Where a robot's harness loops round the elbow, something must hold the loop clear of the moving arm. This bracket does, on the flat left face of the elbow housing. Measured from the elbow axis, forward and up, M6 threads 10 mm deep lie at (112, 34), (112, −34) and (132, 0). The harness passes square through the bracket at (274, 32), in a rubber grommet that needs a 60 mm round hole. A motor flange fills the face up to 92 mm forward of the axis. The harness weighs about 1.2 kg/m and is flung about with the arm; a fitter may also pull on it with 100 N, square to the face. Oil mist and wash-down are normal. Build 400 a year.

The threads and the hole lie in one plane, so a flat laser-cut plate does the job without a bend. It is 4 mm S235, tumbled, since hands and cables meet its edges, and painted.

The fitter's pull is the worst load. It acts 142 mm beyond the foremost screw, where the plate is 94 mm wide less a 6.6 mm hole. That gives 14,200 / 233 = 61 MPa, against a yield of 235, and the hole moves by about 1 mm.

The foot starts 98 mm from the axis, 6 mm clear of the motor. Its three screws form a triangle, so the plate can't pivot on one of them. From there the outline runs to the hole and closes round it with 38 mm corners. The rim is 6.7 mm at its narrowest, enough to hold the grommet, and there is no sharp outer corner for a hose to catch on.

CAD program (CadQuery, mm):

```python
"""Elbow bracket. The origin lies on the elbow axis, in the housing's face; x points forward, y down and z out of the face."""

import cadquery as cq

CLEAR = {3: 3.4, 4: 4.5, 5: 5.5, 6: 6.6, 8: 9, 10: 11, 12: 13.5, 16: 17.5, 20: 22, 24: 26}

BRACKET = [(98, -48), (316, -74), (316, 10), (98, 48)]  # holds the harness's loop at the elbow
BRACKET_SHEET = 4
BRACKET_EYE = (274, -32, 60)
BRACKET_SCREW_SPOTS = [(112, -34), (112, 34), (132, 0)]

bracket = (
    cq.Workplane("XY")
    .polyline(BRACKET)
    .close()
    .extrude(BRACKET_SHEET)
    .edges("|Z and <X")
    .fillet(8)
    .edges("|Z and >X")
    .fillet(38)
    .faces(">Z")
    .workplane(origin=(0, 0, 0))
    .pushPoints(BRACKET_SCREW_SPOTS)
    .hole(CLEAR[6])
    .faces(">Z")
    .workplane(origin=(0, 0, 0))
    .pushPoints([BRACKET_EYE[:2]])
    .hole(BRACKET_EYE[2])
)

result = bracket
```
